- Body of a 7 kg bench vacuum pump. It holds the mains-powered drive, lets two pump heads out at the top and carries a cover at each end. One per pump, 3,000 a year.
- Datum: shaft axis at mid-length; x across, y along.
- Drive: 88 mm wide (motor 90 mm), top 56 mm above the axis; slides in endwise. Its soles sit 78 mm below the axis, on M5 screws at x ±34, y ±57.
- Heads: 87 mm square, lowered in at y ±66 and centring the drive. A 4 mm sponge cord, 61.4 mm up, stands 1.6 mm proud round each.
- Covers: seats at y ±112; M4 screws at x ±48.5, 56.5 mm above and 67 mm below the axis.
- Feet: M4 screws at x ±34, y ±88.
- M4 earth stud at (−34, 103), M4 capacitor screw at (30.5, 106).
- Spilled liquid must drain clear of the electrics.

Walls, mounting rails and cover-screw ports all run the full length, so one extruded section can hold them. At 3,000 × 0.224 m = 672 m a year a die is justified, and 6063 aluminium also conducts to the earth stud.

The section is 112 × 148 mm, with 3 mm roof and floor and 3.5 mm sides, grooved 1.5 mm deep. The screw ports are cut back on their inner side, so the drive passes with 1.5 mm a side and 5 mm under the roof.

Two rails, 3 mm above the floor, give the foot screws 6 mm of thread and keep soles and capacitor above spilled liquid. Each of the three troughs has two 4.5 mm drain holes.

The 88 mm windows leave 0.5 mm round each head and squeeze the cord from 4 to 2.9 mm. The drive's 6 mm screw holes let it shift 0.5 mm while the heads centre it. Powder coating comes last, with the cover-screw and foot-screw threads plugged and a 10 mm disc masked on top of the rail round the earth stud's hole. The stud's washer must bear on bare aluminium there: paint under it could leave the housing unearthed.

The part in CadQuery (millimetres):

```python
"""Housing."""

import cadquery as cq

WIDTH, HEIGHT, LENGTH, CORNER, WALL = 112, 148, 224, 5, 3
FOOT_Y = 88
BOTTOM = -84
TOP = BOTTOM + HEIGHT
GROOVES, GROOVE_W, GROOVE_DEPTH, RIB_PITCH, BAND_MID = 12, 5, 1.5, 8, 2
GROOVE_AT = [BAND_MID + (i - (GROOVES - 1) / 2) * RIB_PITCH for i in range(GROOVES)]
SIDE_WALL = 3.5
SCREW_X, SCREW_UP, SCREW_DOWN = 48.5, 56.5, -67
COVER_SCREWS = [(s * SCREW_X, y) for s in (-1, 1) for y in (SCREW_UP, SCREW_DOWN)]
RAIL_X, RAIL_W, RAIL_H, PORT_BOSS, PORT_LIP = 34, 14, 6, 4, 3
M4_CORE = 3.3
M4_CLEAR = 4.5
M5_FREE = 6
COVER_TAPPED = 12
EARTH_AT, CAPACITOR_AT = (-RAIL_X, 103), (30.5, 106)  # on the rails, just inside the rear end
DRAINS = [(x, y) for x in (-45.5, 0, 45.5) for y in (-30, 30)]  # two in each trough of the floor
HEAD = 87
HEAD_Y = 66
WINDOW, WINDOW_R = HEAD + 1, 5
MOTOR_END = 45
SOLE_HOLE = 12


def rounded_bar(width, height, radius):
    return (
        cq.Workplane("XZ")
        .moveTo(0, BOTTOM + HEIGHT / 2)
        .rect(width, height)
        .extrude(LENGTH / 2, both=True)
        .edges("|Y")
        .fillet(radius)
    )


def housing_grooves():
    grooves = cq.Workplane("XZ")
    for x in (-WIDTH / 2, WIDTH / 2):
        for y in GROOVE_AT:
            grooves = grooves.polyline([
                (x, y - GROOVE_W / 2),
                (x + GROOVE_DEPTH, y + 0.6 - GROOVE_W / 2),
                (x + GROOVE_DEPTH, y + GROOVE_W / 2 - 0.6),
                (x, y + GROOVE_W / 2),
                (x - GROOVE_DEPTH, y + GROOVE_W / 2 - 0.6),
                (x - GROOVE_DEPTH, y + 0.6 - GROOVE_W / 2),
            ]).close()
    return grooves.extrude(LENGTH / 2, both=True)


def screw_ports():
    ports = cq.Workplane("XZ")
    for x, y in COVER_SCREWS:
        s = 1 if x > 0 else -1
        ports = (
            ports.moveTo(x + s * 5, y + PORT_BOSS)
            .lineTo(x, y + PORT_BOSS)
            .threePointArc((x - s * PORT_BOSS, y), (x, y - PORT_BOSS))
            .lineTo(x + s * 5, y - PORT_BOSS)
            .close()
        )
    return ports.extrude(LENGTH / 2, both=True)


def beside_screws(offset):
    """Points at the cover screws, moved outward by offset."""
    return [(s * (SCREW_X + offset), y) for s in (-1, 1) for y in (SCREW_UP, SCREW_DOWN)]


FLOOR_HOLES = {"drive": [(a * RAIL_X, b * (MOTOR_END + SOLE_HOLE)) for a in (-1, 1) for b in (-1, 1)],
               "feet": [(a * RAIL_X, b * FOOT_Y) for a in (-1, 1) for b in (-1, 1)]}

housing = (
    rounded_bar(WIDTH, HEIGHT, CORNER)
    .cut(rounded_bar(WIDTH - 2 * SIDE_WALL, HEIGHT - 2 * WALL, CORNER - WALL))
    .cut(housing_grooves())
    .pushPoints([(s * RAIL_X, BOTTOM + RAIL_H / 2) for s in (-1, 1)])
    .rect(RAIL_W, RAIL_H)
    .extrude(LENGTH / 2, both=True)
    # screw ports, slit toward the inside
    .union(screw_ports())
    .pushPoints([(s * (SCREW_X + PORT_BOSS - PORT_LIP), SCREW_UP + 2.5) for s in (-1, 1)])
    .rect(2 * PORT_BOSS, 5)
    .extrude(LENGTH / 2, both=True)
    .pushPoints(COVER_SCREWS)
    .circle(M4_CORE / 2)
    .extrude(LENGTH / 2, both=True, combine="cut")
    .pushPoints(beside_screws(-2.5))
    .rect(5, 1.6)
    .extrude(LENGTH / 2, both=True, combine="cut")
    # cut back, to let the drive pass
    .pushPoints(beside_screws(-PORT_LIP - 1))
    .rect(2, 2 * PORT_BOSS)
    .extrude(LENGTH / 2, both=True, combine="cut")
)
for end in (-1, 1):
    housing = housing.cut(
        cq.Workplane("XZ", origin=(0, end * LENGTH / 2, 0))
        .pushPoints(COVER_SCREWS)
        .circle(2)
        .extrude(end * COVER_TAPPED)
    )

windows = (
    cq.Workplane("XY", origin=(0, 0, TOP))
    .pushPoints([(0, -HEAD_Y), (0, HEAD_Y)])
    .rect(WINDOW, WINDOW)
    .extrude(-WALL - 1)
    .edges("|Z")
    .fillet(WINDOW_R)
)
floor_holes = (
    cq.Workplane("XY", origin=(0, 0, BOTTOM))
    .pushPoints(FLOOR_HOLES["drive"])
    .circle(M5_FREE / 2)
    .pushPoints(FLOOR_HOLES["feet"])
    .circle(2)
    .pushPoints([EARTH_AT, CAPACITOR_AT, *DRAINS])
    .circle(M4_CLEAR / 2)
    .extrude(RAIL_H)
)

result = housing.cut(windows).cut(floor_holes)
```
